- The fixed half of the drive that moves a robot's tower along its deck. One per robot, 60 a year.
- Datum: the middle of the travel, on the deck's surface, at the pitch line. Teeth face the rear.
- Pinion: 18 teeth, module 0.8, 20°. It runs to x = ±322 mm, from 1.5 to 9 mm above the deck, with up to 60 N.
- Four 4 mm pins at x = ±55 and ±275 mm set the direction. Their rear sides are 11.2 mm in front of the pitch line.
- Screws come up through the deck every 110 mm from x = −330 to 330 mm, 6.7 mm in front of the pitch line. They are M3.
- An inductive switch, reach 2 mm, passes 9 mm above the deck over the screw line. It must lose the steel at x = −345 mm.
- Dry room, occasional buffer splashes.

The home switch needs steel, and so do small teeth, so I use C45: bright bar sawn to length, drilled and tapped in a jig, toothed with a rack milling cutter and blackened. The blackening only slows rust, so splashes must be wiped off.

The length is 690 mm. That carries teeth past both ends of the pinion's travel and puts the left end where the switch must drop out. The height of 8 mm leaves 1 mm under the switch, half its reach.

With 6.5 mm of tooth in mesh, 60 N bends a pinion tooth with 60 / (6.5 × 0.8 × 0.31) = 37 MPa, and the rack's teeth are thicker at the root.

The bar is 12 mm wide, so its plain back lies against the four pins, and they make it straight. Seven M3 threads go right through and take the screws from below, which leaves no head above the rack. The tooth gaps are 0.06 mm wider than half the pitch, for backlash.

CAD program (CadQuery, mm):

```python
"""Rack. Its pitch line is y = 0, the teeth point to the rear, and a gap lies at x = 0."""

from math import pi, radians, tan
import cadquery as cq

GEAR_M = 0.8
BACKLASH = 0.06
RACK_SIZE, RACK_SCREW_Y = (690, 12, 8), -6.7  # screws: from the pitch line
RACK_GAPS = int(RACK_SIZE[0] / 2 / (pi * GEAR_M) - 0.5)  # on each side of the middle one
RACK_SCREWS = [110 * k for k in range(-3, 4)]

(long, wide, high), pitch, slope = RACK_SIZE, pi * GEAR_M, tan(radians(20))
gap = [(s * (pitch / 4 + BACKLASH / 2 + y * slope), y) for s, y in ((-1, GEAR_M), (-1, -1.25 * GEAR_M), (1, -1.25 * GEAR_M), (1, GEAR_M))]
teeth = [(k * pitch + x, y) for k in range(-RACK_GAPS, RACK_GAPS + 1) for x, y in gap]

rack = (
    cq.Workplane("XY")
    .polyline([(-long / 2, GEAR_M - wide), (-long / 2, GEAR_M), *teeth, (long / 2, GEAR_M), (long / 2, GEAR_M - wide)])
    .close()
    .extrude(high)
    .faces(">Z")
    .workplane(origin=(0, 0, high))
    .pushPoints([(x, RACK_SCREW_Y) for x in RACK_SCREWS])
    .hole(3)
)

result = rack
```
